- Carries the squeegee behind a floor scrubber; swings 12° each way and rolls 2.4° with the floor.
- Datum: swing axis, at the height of the squeegee beam's feet; x rearward.
- Swing pin: 32 mm head through the arm. The roll axis runs along x, 28 mm lower.
- Two M10 rod ends hold the arm at x = -52 and 108.
- A 10 mm stop pin is welded in at x = 78.
- Squeegee: M6 hand knobs at x = 271, y = ±96. If it catches, it must come free backwards.
- Two M8 castor stems at x = 180, y = ±160; mop bar on M6 screws at x = 130, y = ±72.
- Room: a lever 12 mm above the datum; sprung posts, 28 mm across, at x = 62, y = ±68; a 34 mm suction hose that runs forward from the squeegee at y = 0, its middle 15 mm above the datum, and has begun to climb by x = 196.
- Load: 90 N up at the squeegee. The blades flex only 2 mm, so sag counts.
- Wet. 2,000 a year.

All fixings lie in one plane, so the arm is a flat plate: 8 mm S355, laser-cut, and powder-coated once its stop pin is welded in. It leaves 4 mm under the lever.

Sag sets the thickness. With 90 N at the squeegee, 163 mm behind the rear rod end, an 8 mm plate gives way by about 0.3 mm, most of it from bending between the rod ends. A 4 mm plate would give eight times that, more than the blades' 2 mm.

The neck is 72 mm wide, and at 12° it passes the sprung posts with about 3.5 mm to spare. Behind them the plate spreads to reach castors and squeegee. A notch in its rear edge lets the suction hose through.

The swing pin's head stands in a 35 mm hole. The 1.5 mm round it, 36 mm above the roll axis at the plate's top face, ends the roll at 2.4°.

The squeegee's knobs clamp in 6.6 mm slots that are open at the rear edge, so a caught squeegee slides out.

CAD program (CadQuery, mm):

```python
"""Swing arm. The brief's datum lies at x = 20, z = 80 here."""

import math
import cadquery as cq


def sin(a):
    return math.sin(math.radians(a))


def cos(a):
    return math.cos(math.radians(a))


def both_sides(half):
    """An outline from its half on +y."""
    return [*half, *((x, -y) for x, y in half[::-1])]


def pairs(*points):
    """Each point on the left and on the right."""
    return [(p[0], side * p[1], *p[2:]) for p in points for side in (-1, 1)]


ARC_X = -110  # centre of the beam's curve
BEAM_R = (394, 430)
MID_R = sum(BEAM_R) / 2
ARM_Z, ARM_T = 80, 8
FOOT_ANGLE = 13.5
SWING_X = 20
STOP_ARM = 78
STOP_D = 10
ROD_ENDS_X = (-32, 128)
ROLL_HOLE = 35
ROD_END = (10, 28, 10.5, 48, 29)
SMALL_CASTORS = pairs((200, 160))
BAR_X = 150
BAR_SCREWS = pairs((BAR_X, 72))


def on_arc(angle, r=MID_R):
    return (ARC_X + r * cos(angle), r * sin(angle))


fx, fy = on_arc(FOOT_ANGLE)
cx, cy = SMALL_CASTORS[1]
outline = both_sides([
    (ROD_ENDS_X[0] - 14, 14),
    (SWING_X - 8, 36),
    (120, 36),
    (130, 86),
    (cx - 16, cy + 16),
    (cx + 18, cy + 16),
    (cx + 24, fy + 18),
    (fx + 14, fy + 15),
    (fx + 16, fy - 15),
    (225, 52),
    (190, 24),
])

arm = (
    cq.Workplane("XY", origin=(0, 0, ARM_Z))
    .polyline(outline)
    .close()
    .extrude(ARM_T)
    .edges("|Z")
    .fillet(8)
)
arm = (
    arm.faces(">Z")
    .workplane(origin=(0, 0, 0))
    .pushPoints([(SWING_X, 0)])
    .hole(ROLL_HOLE)
    .pushPoints([(x, 0) for x in ROD_ENDS_X])
    .hole(ROD_END[0] + 0.5)
    .pushPoints([(SWING_X + STOP_ARM, 0)])
    .hole(STOP_D + 0.2)
    .pushPoints(BAR_SCREWS)
    .hole(6.6)
    .pushPoints(SMALL_CASTORS)
    .hole(9)
    .pushPoints(pairs((fx + 15, fy)))
    .slot2D(30 + 6.6, 6.6)  # a beam that catches on something pulls out of these
    .cutThruAll()
)

result = arm
```
